Hot air comes down to a wind tunnel support through a lagged pipe in a thin metal jacket. This part closes the lagging at three places and keeps the jacket centred on the pipe.

1. Pipe: 88.9 mm outside, stainless, at 538 °C, on the common axis.
2. Jacket sections: 219 mm outside, 1.5 mm wall, stainless, butting squarely on the part's faces.
3. The lowest of the three holds the jacket to the pipe. The pipe grows about 9 mm more than the jacket over the metre above, and must move through the other two.
4. Load: the jacket and about 3 kg of fibre.
5. An opening of 280 mm surrounds the upper run.
6. Three a year.

A flat ring does all three jobs, so one laser cut shape in 304, the metal of pipe and jacket, serves at every place.

The outside is 223 mm: 2 mm beyond the jacket all round, a ledge for a fillet weld on its thin wall. The hole is 91 mm, 2.1 over the pipe. At the lowest place the ring is welded to the pipe there; at the other two it is left unwelded, for the pipe to slide.

The plate is 6 mm thick, stiff enough to stay flat while a 1.5 mm wall is welded to it. It does lead some heat outward to the jacket.

The sliding fit sets the size of the hole. The hot pipe grows 0.85 mm in diameter, and the ring, cooler toward its rim, grows less. While the pipe warms up the ring is still nearly cold, so with 0.3 mm of play, enough for a ring that is only welded on, it would nip the pipe by up to 0.55 mm, and the pipe's growth in length would then strain the thin jacket and its welds. Pipe of this size may also come 0.8 mm over its nominal diameter, and 88.9 + 0.8 + 0.85 is 90.55 mm, which a hole of 91 mm clears. Cold, the jacket can sit about 1 mm off the pipe's axis, little beside 64 mm of lagging. At the lowest place the weld bridges the gap of about 1 mm.

CAD program (CadQuery, mm):

```python
"""Riser disc."""

import cadquery as cq

SUPPLY_PIPE = (88.9, 5.5)
RISER_DISC_PLAY = 2.1  # the pipe may come 0.8 over size, and grows 0.85 while the disc is still cold
RISER_DISC_T = 6
RISER_DISC_D = 223


result = (
    cq.Workplane("XY")
    .circle(RISER_DISC_D / 2)
    .circle((SUPPLY_PIPE[0] + RISER_DISC_PLAY) / 2)
    .extrude(RISER_DISC_T)
)
```
